- Fixed pedestal of a robot arm, on a track carriage. Datum: foot centre, z up.
- Carriage: M20 threads at (±235, ±175) and (±175, ±235); 12 mm pins at (212, 212) and (-212, -212).
- Reducer on top: 340 mm pilot, face at z 290, twelve M16 threads on 280 mm, screwed from below.
- Cable tube: 90 mm, central, flange under the roof at z 264, four M8 on 114 mm.
- Turning skirt above: radius 245, from z 302.
- End stop: a 43 mm wide slider and two crush tubes at radius 210, from z 270 up, over ±77.5° about -x.
- Connector box: 300 x 190 mm at y -272, centred at z 138; M8 at ±136, ±81. Cables pass inside.
- Old grease from the reducer: M10 through the roof at (-56, 0), then a hose inside to an M10 outlet in the wall at x -258, y 0, z 150.
- Earth screw: M6 at x -150, y -248, z 120. Zero gauge: a 4 mm hole in the drum's side, 5° from +x, at z 288.
- A gearbox stands beyond x -310; its motor and the flange for it reach x -300, from z 110 up.
- Loads: 540 kg, 4 kN m tilting at rest and at least 8.9 kN m at the peak of the lower arm's drive, 7.5 kN m drive torque, 15.8 kN m at the stop.
- 60 a year, indoors.

The reducer's screws and the cables both come from below, so the pedestal is a drum open at the foot. With a roof, a side opening and a flat for the box, it is a cored shape, and at 60 a year I cast it in sand. Ductile iron takes the stop's blow without cracking and keeps the reducer's face stiff.

The drum tapers from radius 258 to 245, to meet the skirt, with a wall of about 11 mm. The roof is 26 mm thick under the reducer. The foot is 40 mm thick, and its lobes reach 292 mm. Its M20 screws stand 293 mm from the axis, outside the drum, where they are fitted from above; the lobes clear the gearbox by 18 mm.

The stop groove is milled 44 mm wide and 28 mm deep. The core stays low beneath it, which leaves a 9 mm floor and solid metal beside it. Foot, reducer seat and tube bore have 3 mm of stock for machining.

The part in CadQuery (millimetres):

```python
"""Base."""

import math
import cadquery as cq

PITCH = {3: 0.5, 4: 0.7, 5: 0.8, 6: 1, 8: 1.25, 10: 1.5, 12: 1.75, 16: 2, 20: 2.5}  # ISO 261
CLEAR = {3: 3.4, 4: 4.5, 5: 5.5, 6: 6.6, 8: 9, 10: 11, 12: 13.5, 16: 17.5, 20: 22}  # ISO 273
SINK = {4: 8, 5: 10, 6: 11, 8: 15, 10: 18, 12: 20, 16: 26, 20: 33}  # DIN 974
STOCK = 3  # on the machined faces of castings
LEAD_IN, SKIM = 0.5, 0.4  # SKIM: on a cast face that is only ground
SLIP = 0.03
SPOT = [(0, 0)]
ZERO = (4, 5)  # a hole on each side of a joint: a two-pin gauge enters both only at the axis's zero


def polar(r, angle):
    return r * math.cos(math.radians(angle)), r * math.sin(math.radians(angle))


def ring(d, count, start=0):
    return [polar(d / 2, start + 360 * k / count) for k in range(count)]


def grid(xs, ys):
    return [(x, y) for x in xs for y in ys]


def both(v):
    return -v, v


RUN_OUT = 2  # degrees from the end of a range to its buffer
RV1_CARRIER, RV1_OUT_SPOTS, RV1_OUT_SCREW = 340, ring(280, 12, 15), 16
TUBE1_D = 90
FOOT_SPOTS = grid(both(235), both(175)) + grid(both(175), both(235))
FOOT_DOWELS = [(212, 212), (-212, -212)]
FOOT_T, FOOT_HALF, FOOT_LOBE = 40, 262, 292
DRUM_FOOT, DRUM_R, DRUM_TOP, DRUM_WALL, DRUM_ROOF = 258, 245, 298, 11, 264
RIB_ANGLES, RIB_ROWS = (45, 135, 225, 315), ((20, 273, 46), (DRUM_TOP - 6, 254, 38))  # height, radius, width
AXIS1_Z = 290
NECK_Y = -272
BOX = (300, 190)
BOX_Z = 138
BOX_SPOTS = grid(both(136), both(81))
TUBE1_SPOTS, DRAIN1 = ring(114, 4, 45), [(-56, 0)]
OUTLET = (-DRUM_FOOT, 0, 150)
OUTLET_BOSS = (30, 20)
NECK_RECESS = (30, 38, 14)
SLIDER_R, SLIDER_GROOVE, GROOVE_CORNER = 210, (44, 28), 5.5
SLIDER_HALF = 22
SLIDER_LUG_HALF = 6
SLIDER_FLOOR = DRUM_TOP - SLIDER_GROOVE[1]
SLIDER_BUFFER = (40, 29, 12)
DOG1_HALF = 16
SLIDER_SWING = DOG1_HALF + SLIDER_LUG_HALF + RUN_OUT
CRUSH_TUBE, CRUSH_HALF = (30, 3), 14  # diameter and wall; its ends are mitred to lie on radial faces
CRUSH_ANGLE = SLIDER_SWING + SLIDER_HALF + math.degrees(math.asin(SLIDER_BUFFER[2] / (SLIDER_R - CRUSH_TUBE[0] / 2))) + CRUSH_HALF
GROOVE_HALF = CRUSH_ANGLE + CRUSH_HALF
ZERO1_ANGLE = 5


def outline(points):
    """A closed sketch; a third number rounds that corner."""
    corners = [p[:2] for p in points]
    sketch = cq.Sketch().polygon([*corners, corners[0]])
    for p in points:
        if len(p) > 2:
            corner = cq.selectors.NearestToPointSelector((p[0], p[1], 0))
            sketch = sketch.reset().vertices(corner).fillet(p[2])
    return sketch.reset()


def turn(points):
    """Revolves (radius, height) points about z."""
    return cq.Workplane("XZ").placeSketch(outline(points)).revolve(360, (0, 0, 0), (0, 1, 0))


def cylinder(d, z0, z1, spots=SPOT):
    return cq.Workplane("XY", origin=(0, 0, z0)).pushPoints(spots).circle(d / 2).extrude(z1 - z0)


def sector(z, inside, outside, half, height):
    """A piece of a ring, half its angle to each side of -X."""
    return (
        cq.Workplane("XY", origin=(0, 0, z))
        .moveTo(*polar(inside, 180 - half))
        .threePointArc((-inside, 0), polar(inside, 180 + half))
        .lineTo(*polar(outside, 180 + half))
        .threePointArc((-outside, 0), polar(outside, 180 - half))
        .close()
        .extrude(height)
    )


def slider_groove(stock=0):
    half_width = SLIDER_GROOVE[0] / 2 - stock
    half_angle = GROOVE_HALF - math.degrees(stock / SLIDER_R)
    return (
        sector(SLIDER_FLOOR + stock, SLIDER_R - half_width, SLIDER_R + half_width, half_angle, SLIDER_GROOVE[1])
        .edges("|Z")
        .fillet(GROOVE_CORNER)
    )


def drill(face, spots, d, depth, core, deep):
    """Blind holes from a workplane whose z points into the metal; the core drill runs on to its tip."""
    cutter = (
        cq.Workplane("XZ")
        .polyline([(0, 0), (d / 2, 0), (d / 2, depth), (core / 2, depth), (core / 2, deep), (0, deep + 0.3 * core)])
        .close()
        .revolve(360, (0, 0, 0), (0, 1, 0))
        .val()
    )
    return face.pushPoints(spots).eachpoint(lambda loc: cutter.moved(loc), True)


def tap(face, spots, size, depth):
    return drill(face, spots, size, depth, size - PITCH[size], depth + 2 * PITCH[size])


def ream_to_floor(face, spots, size, depth):
    return drill(face, spots, size, depth, round(size) - 0.25, depth + 0.1)


def base_skin():
    lobe = [(FOOT_HALF, 100, 40), (FOOT_LOBE, 142, 50), (FOOT_LOBE, 196, 50)]
    corner = lobe + [(y, x, r) for x, y, r in lobe[::-1]]
    foot = []
    for c, s in ((1, 0), (0, 1), (-1, 0), (0, -1)):
        foot += [(c * x - s * y, s * x + c * y, r) for x, y, r in corner]
    skin = (
        cq.Workplane("XY", origin=(0, 0, -STOCK))
        .placeSketch(outline(foot))
        .extrude(FOOT_T + STOCK)
        .faces(">Z")
        .edges()
        .fillet(3)
    )
    skin = skin.union(turn([(0, 20), (DRUM_FOOT, 20), (DRUM_FOOT - 5, 215, 400), (DRUM_R, DRUM_TOP, 3), (0, DRUM_TOP)]))

    sections = [
        cq.Sketch().rect(60, width).vertices().fillet(6).reset().moved(cq.Location(cq.Vector(r - 30, 0, z)))
        for z, r, width in RIB_ROWS
    ]
    rib = cq.Workplane("XY").placeSketch(*sections).loft()
    for angle in RIB_ANGLES:
        skin = skin.union(rib.rotate((0, 0, 0), (0, 0, 1), angle))

    neck = (
        cq.Workplane("XZ", origin=(0, NECK_Y + 110, BOX_Z - 10))
        .rect(BOX[0], BOX[1] + 20)
        .extrude(110 + SKIM)
        .edges("|Y")
        .fillet(10)
    )
    skin = skin.union(neck)
    recess = cq.Workplane("XY").box(NECK_RECESS[2], NECK_RECESS[0], NECK_RECESS[1]).edges("|X").fillet(6)
    for x in both(BOX[0] / 2 - NECK_RECESS[2] / 2):
        skin = skin.cut(recess.translate((x, NECK_Y + 24, BOX_Z + 55)))

    skin = skin.union(cq.Workplane("YZ", origin=OUTLET).circle(OUTLET_BOSS[0] / 2).extrude(8))
    return skin.cut(slider_groove(STOCK))


def base_core():
    inside, roof, tube = DRUM_FOOT - DRUM_WALL, DRUM_ROOF - STOCK, TUBE1_D / 2
    window = (
        cq.Workplane("XZ", origin=(0, NECK_Y + 120, BOX_Z))
        .rect(BOX[0] - 50, BOX[1] - 40)
        .extrude(160)
        .edges("|Y")
        .fillet(20)
    )
    return (
        turn([(0, -40), (inside, -40), (inside, 20), (inside - 5, 215), (inside - 11, DRUM_TOP - 16, 12), (185, DRUM_TOP - 16, 8), (165, roof), (0, roof)])
        .cut(sector(roof, 160, DRUM_FOOT, GROOVE_HALF + 6, 30))
        .cut(cq.Workplane("YZ", origin=OUTLET).circle(OUTLET_BOSS[0] / 2).extrude(OUTLET_BOSS[1]))
        .union(turn([(0, roof), (tube + 2 + STOCK, roof), (tube - STOCK, DRUM_ROOF + 2 + STOCK), (tube - STOCK, DRUM_TOP + 30), (0, DRUM_TOP + 30)]))
        .union(cylinder(RV1_CARRIER - 2 * STOCK, AXIS1_Z + STOCK, AXIS1_Z + 40))
        .union(window)
    )


base = base_skin().cut(base_core())

# machined faces
base = base.cut(cq.Workplane("XY").rect(700, 700).extrude(-STOCK))
base = base.cut(cq.Workplane("XZ", origin=(0, NECK_Y, BOX_Z)).rect(BOX[0] + 4, BOX[1] + 4).extrude(SKIM))
seat_r = RV1_CARRIER / 2
base = base.cut(turn([(0, DRUM_TOP), (seat_r + LEAD_IN, DRUM_TOP), (seat_r, DRUM_TOP - LEAD_IN), (seat_r, AXIS1_Z), (0, AXIS1_Z)]))
base = base.cut(cylinder(RV1_CARRIER, DRUM_ROOF - STOCK, DRUM_ROOF))
base = base.cut(cylinder(TUBE1_D, DRUM_ROOF, DRUM_TOP))
base = base.cut(slider_groove())

# outlet, earth and zero
base = base.cut(cq.Workplane("YZ", origin=OUTLET).circle(10 / 2).extrude(OUTLET_BOSS[1]))
base = base.cut(tap(cq.Workplane("YZ", origin=(-BOX[0] / 2, NECK_Y + 24, 120)), SPOT, 6, 12))
zero_face = cq.Plane(
    origin=(*polar(DRUM_R + 1.5, ZERO1_ANGLE), DRUM_TOP - 10),
    xDir=(0, 0, 1),
    normal=(*polar(-1, ZERO1_ANGLE), 0),
)
base = base.cut(ream_to_floor(cq.Workplane(zero_face), SPOT, *ZERO))

# foot and dowels
base = base.cut(cylinder(CLEAR[20], 0, FOOT_T, FOOT_SPOTS))
base = base.cut(cylinder(SINK[20], FOOT_T - 18, FOOT_T, FOOT_SPOTS))
base = base.cut(ream_to_floor(cq.Workplane("XY"), FOOT_DOWELS, 12 + SLIP, 14.5))

# carrier, tube and grease
base = base.cut(cylinder(CLEAR[RV1_OUT_SCREW], DRUM_ROOF, AXIS1_Z, RV1_OUT_SPOTS))
base = base.cut(tap(cq.Workplane("XY", origin=(0, 0, DRUM_ROOF)), TUBE1_SPOTS, 8, 16))
base = base.cut(cylinder(10, DRUM_ROOF, AXIS1_Z, DRAIN1))

# box
box_face = cq.Plane(origin=(0, NECK_Y, BOX_Z), xDir=(1, 0, 0), normal=(0, 1, 0))
base = base.cut(tap(cq.Workplane(box_face), BOX_SPOTS, 8, 16))

result = base
```
